- The part closes the underside of a vacuum pump's boiler, over a 1,450 W heater and its live terminals, and holds up the insulation. It is taken off from below to change the heater.
- Datum: the lower edge of the boiler's spun skirt, 172 mm outside diameter.
- Skirt: three M4 nuts inside, 120° apart, 6 mm above the edge.
- Insulation: two loose discs, 164 mm across and 36 mm thick together, under a clamp plate 3 mm above the edge.
- Cable gland: 15 mm across flats, pointing outward, 22 mm below the edge and, seen from above, 55° clockwise from one screw. Its fixed tab reaches 32 mm down. The gland stays when the cover comes off.
- Room: 100 mm radius and 87 mm below the edge. The pump's height leaves the fitted cover only 35 mm of that. Two cooling pipes cross 16 mm above the edge.
- Oil may drip inside.
- 300 a year.

A round cup that is handled from below should be light and simple. I spin it from 1 mm aluminium; at about 480 cm² of sheet it weighs 0.13 kg.

The inside is 173.2 mm across, which leaves 0.6 mm a side over the skirt. Both are spun sheet, so a closer fit could jam. The wall overlaps the skirt by 13 mm and stops 3 mm short of the pipes. Three 4.5 mm holes meet the nuts.

The floor lies 34 mm below the skirt's edge and its underside 35 mm, which is all that the pump's height allows. The insulation rests on it with 1 mm left under the clamp plate, and the gland's tab clears it by 2 mm.

An 18 mm notch runs from the rim down past the gland, which measures 17.3 mm over its corners. The cover therefore drops straight off, and the cable stays connected to the heater.

A 4 mm hole in the middle of the floor drains oil. The lower disc lies over it and soaks up oil first, so a small leak may not show there. Whoever takes the cover off must also check the discs for oil, and replace a soaked one. The corner has 3 mm inside radius.

CAD program (build123d, mm):

```python
"""Heater cover, as it hangs on the pump. Z = 0 is the inside of the floor, 34 mm below the skirt's edge.
COVER_H, COVER_SCREW_Z and ENTRY_Z count from the floor's underside, 1 mm lower."""

from build123d import *

BORE = 150
SEAT = 0.3
CLEAR = {3: 3.4, 4: 4.5, 5: 5.5, 6: 6.4, 10: 11}  # clearance holes
WALL = 1.5
R_OUT = BORE / 2 + WALL
SKIRT_R = 84
SKIRT_T = 2
HEATER_TURN = 35
COVER_H, COVER_T, COVER_CORNER, COVER_SCREW_Z, COVER_SCREWS = 48, 1, 3, 41, (-150, -30, 90)
COVER_R, DRAIN_D = SKIRT_R + SKIRT_T + 2 * SEAT, 4  # play for two spun pieces; a drain hole
HEATER_COVER = [(DRAIN_D / 2, 0), (COVER_R, 0), (COVER_R, COVER_H - COVER_T)]
ENTRY_NOTCH = 18
ENTRY_Z = 13
X = Vector(1, 0, 0)
Z = Vector(0, 0, 1)


def radial(turn, r, z):
    """A plane that faces outward at that bearing, with its y upward."""
    out = X.rotate(Axis.Z, turn)
    return Plane(out * r + Z * z, x_dir=Z.cross(out), z_dir=out)


def sheet_section(profile, thickness, corner):
    """Sheet of even thickness on the right of a profile with round corners."""
    with BuildSketch(Plane.XZ) as section:
        with BuildLine():
            FilletPolyline(*profile, radius=corner)
            offset(amount=thickness, side=Side.RIGHT)
        make_face()
    return section.sketch


with BuildPart() as cover:
    revolve(sheet_section(HEATER_COVER, COVER_T, COVER_CORNER))
    with Locations([radial(turn, COVER_R, COVER_SCREW_Z - COVER_T) for turn in COVER_SCREWS]):
        Hole(CLEAR[4] / 2, 2 * COVER_T)
    with BuildSketch(radial(HEATER_TURN, R_OUT, COVER_H - COVER_T)):
        SlotCenterPoint((0, 0), (0, ENTRY_Z - COVER_H), ENTRY_NOTCH)
    extrude(amount=COVER_H, mode=Mode.SUBTRACT)

result = cover.part
```
